- Last section of a gantry's ram, from which a welding robot hangs. 400 a year.
- Above it the ram goes on, 300 mm square outside. Below it is a steel plate, 330 by 400 mm, that carries the robot. Distance between the two: 320 mm.
- Heights are from the plate, sideways positions from the middle of the back face.
- On the back face sits a clamp for the welding bundle: two M6 screws at heights 212 and 268 mm, 95 mm to one side.
- Beside it sits a clip for the wire conduit: one M5 screw at height 240 mm, 4 mm to the other side.
- Loads: 240 kg hanging; in a crash, about 7,200 N m overturning and 5,300 N m of slewing torque.
- Indoors, with dust and weld spatter. Fitters handle the open upper end.

The outside size and the length are given, so what remains is the wall. I take standard square tube in S235, which welds readily to the plate, and saw it to 320 mm.

With an 8 mm wall the section modulus is about 860 cm³, so even 7,200 N m causes only 8 MPa. Strength doesn't set the wall. The screws do: 8 mm gives the M6 threads eight turns and the M5 thread ten, so clamp and clip need no nuts inside a closed tube. All three holes are tapped right through.

The corners have a 16 mm radius outside and 8 mm inside, which keeps the wall even.

At the upper end the inner and outer edges are broken by 0.3 mm for the fitters' hands. The lower end stays square, since a weld will cover it.

The model, in CadQuery:

```python
"""Ram tube."""

import cadquery as cq

EDGE_BREAK = 0.3  # cut edges that a hand can meet are broken

RAM, RAM_WALL, RAM_CORNER, RAM_LENGTH = 300, 8, 16, 320
RAM_CLAMP, RAM_CLIP = (cq.Plane((x, -RAM / 2, 240), (0, 0, 1), (0, -1, 0)) for x in (95, 10))
CLAMP_SCREWS = [(-28, 0), (28, 0)]
CONDUIT_D = 12
CLIP_SCREW = [(0, CONDUIT_D / 2 + 8)]


def rounded_bar(width, radius):
    return cq.Workplane("XY").rect(width, width).extrude(RAM_LENGTH).edges("|Z").fillet(radius)


tube = (
    rounded_bar(RAM, RAM_CORNER)
    .cut(rounded_bar(RAM - 2 * RAM_WALL, RAM_CORNER - RAM_WALL))
    .faces(">Z")
    .edges()
    .chamfer(EDGE_BREAK)
)

# clamp threads
clamp_threads = cq.Workplane(RAM_CLAMP).pushPoints(CLAMP_SCREWS).circle(6 / 2).extrude(-(RAM_WALL + 3))

# clip thread
clip_thread = cq.Workplane(RAM_CLIP).pushPoints(CLIP_SCREW).circle(5 / 2).extrude(-(RAM_WALL + 3))

result = tube.cut(clamp_threads).cut(clip_thread)
```
